The belly cover of a shaver-shaped desk robot is also its battery door, opened with a screwdriver at every change; 20 are needed a year, for dry indoor use. Taking the head seam as y = 0, the centre line as x = 0 and mid-height as z = 0, it closes a frame 60 x 76 mm with 1.8 mm walls at z = -7.5, where two M2 brass inserts, 4 mm long, sit flush at x = ±17, y = 33 for M2 x 5 pan-head screws (head 4 x 1.6 mm). The 46 g battery above it spans x = ±13.25 and y = 3.6 to 52.1 with its underside at z = -11.5, and must not drop out of its bay; the table is at z = -34.5. The belly's front end stays open: the head closes it at y = 0, and a collar of the frame reaches inside it to y = 2, out to x = ±26.9 and down to z = -11.9.

Nothing presses on the belly but 46 g of battery, so a 1.6 mm wall in PA12 is enough. It is printed in nylon powder, show face down, and painted off-white.

The bottom lies at z = -14.5, 20 mm above the table. Two ribs, 1.2 mm wide at x = ±7, end 0.5 mm below the battery. They stop it from sinking out of its bay, yet do not press on it when the door closes.

The short screws decide the fixing. Their heads sit in 4.5 mm wells on a floor 1.5 mm thick, which leaves 3.5 mm of each 5 mm screw in its insert and hides the heads inside the surface. The bosses round the wells are 6.5 mm wide and pass the battery's sides by 0.5 mm.

A lip 1 mm thick enters the frame by 1.5 mm with 0.3 mm play, so the door finds its place before the screws go in.

The part in CadQuery (millimetres):

```python
"""Lower shell. The belly, which is also the battery door."""

import math
import cadquery as cq

CASE_W, CASE_L = 60, 76
CASE_H = 29  # the belly repeats the back
WIDEST_Y, SIDE_R, REAR_R = 12, 850, 8.5
CROWN_R, EDGE_R = 400, 6
BAND_H, LEDGE = 15, 0.6  # the frame stands proud of both shells
WALL, FRAME_WALL, RIB = 1.6, 1.8, 1.2
PLAY = 0.3  # a side, between printed pieces
CLEAR = 0.4  # across, for a cut or bought part in a printed seat
LEAD_IN = 0.4
LIP_T, LIP_H, LIP_ROOT, LIP_FROM = 1, 1.5, 3.8, 12
TOP, SEAM = CASE_H / 2, BAND_H / 2
BELLY_SCREWS = [(side * 17, 33) for side in (1, -1)]
BELLY_SCREW_D = 2
WELL_D, WELL_BOSS_D, WELL_FLOOR = 4.5, 6.5, 1.5  # the heads lie in wells of the belly
BATTERY_L = 48.5
BATTERY_H = 17.5
STUD_H = 3
BATTERY_Y = 3.6
BATTERY_TOP = 6
RAIL_X, RAIL_GAP = 7, 0.5  # two rails of the belly, under the battery


def half_width(y, inset=0):
    """Half the case's width at y."""
    return CASE_W / 2 - SIDE_R + math.sqrt((SIDE_R - inset) ** 2 - (y - WIDEST_Y) ** 2)


def block(x, y, z):
    """A pad or pocket between two x, two y and two z."""
    return cq.Workplane("XY", origin=(x[0], y[0], z[0])).box(
        x[1] - x[0], y[1] - y[0], z[1] - z[0], centered=False
    )


def plan(inset, z, height):
    """The case's outline from above, raised from z by height."""
    rear = CASE_L - inset
    front_x, mid_x, rear_x = [half_width(y, inset) for y in (0, rear / 2, rear)]
    return (
        cq.Workplane("XY", origin=(0, 0, z))
        .moveTo(-front_x, 0)
        .lineTo(front_x, 0)
        .threePointArc((mid_x, rear / 2), (rear_x, rear))
        .lineTo(-rear_x, rear)
        .threePointArc((-mid_x, rear / 2), (-front_x, 0))
        .close()
        .extrude(height)
        .edges("|Z")
        .edges(">Y")
        .fillet(REAR_R - inset)
    )


def skin(depth):
    """The lower half of the body, or what lies depth under its surface."""
    crown = (
        cq.Workplane("XZ", origin=(0, -1, 0))
        .center(0, CROWN_R - TOP)
        .circle(CROWN_R - depth)
        .extrude(-CASE_L - 2)
    )
    return (
        plan(LEDGE + depth, -CASE_H, CASE_H)
        .intersect(crown)
        .edges()
        .filter(lambda e: e.Center().z < -SEAM and e.Center().y > 1)
        .fillet(EDGE_R - depth)
    )


# the lip that locates the shell in the frame
lip = (
    plan(FRAME_WALL + PLAY, -SEAM, LIP_H)
    .faces(">Z")
    .edges()
    .chamfer(LEAD_IN)
    .union(plan(FRAME_WALL + PLAY, -SEAM - LIP_ROOT, LIP_ROOT))
    .cut(plan(FRAME_WALL + PLAY + LIP_T, -TOP, TOP))
    .cut(block((-CASE_W, CASE_W), (-1, LIP_FROM), (-TOP, TOP)))
)

shell = (
    skin(0)
    .cut(skin(WALL))
    .cut(block((-CASE_W, CASE_W), (-1, CASE_L), (-SEAM, TOP)))
    .union(lip)
)

for x in (RAIL_X, -RAIL_X):
    shell = shell.union(
        block(
            (x - RIB / 2, x + RIB / 2),
            (BATTERY_Y + 1, BATTERY_Y + BATTERY_L - STUD_H),
            (WALL / 2 - TOP, BATTERY_TOP - BATTERY_H - RAIL_GAP),
        )
    )

screws = cq.Workplane("XY", origin=(0, 0, -SEAM)).pushPoints(BELLY_SCREWS)
wells = (
    cq.Workplane("XY", origin=(0, 0, -SEAM - WELL_FLOOR))
    .pushPoints(BELLY_SCREWS)
    .circle(WELL_D / 2)
    .extrude(-CASE_H)
)
shell = (
    shell.union(screws.circle(WELL_BOSS_D / 2).extrude(-(TOP - WALL - SEAM)))
    .cut(screws.circle((BELLY_SCREW_D + CLEAR) / 2).extrude(CASE_H / 2, both=True))
    .cut(wells)
)

result = shell
```
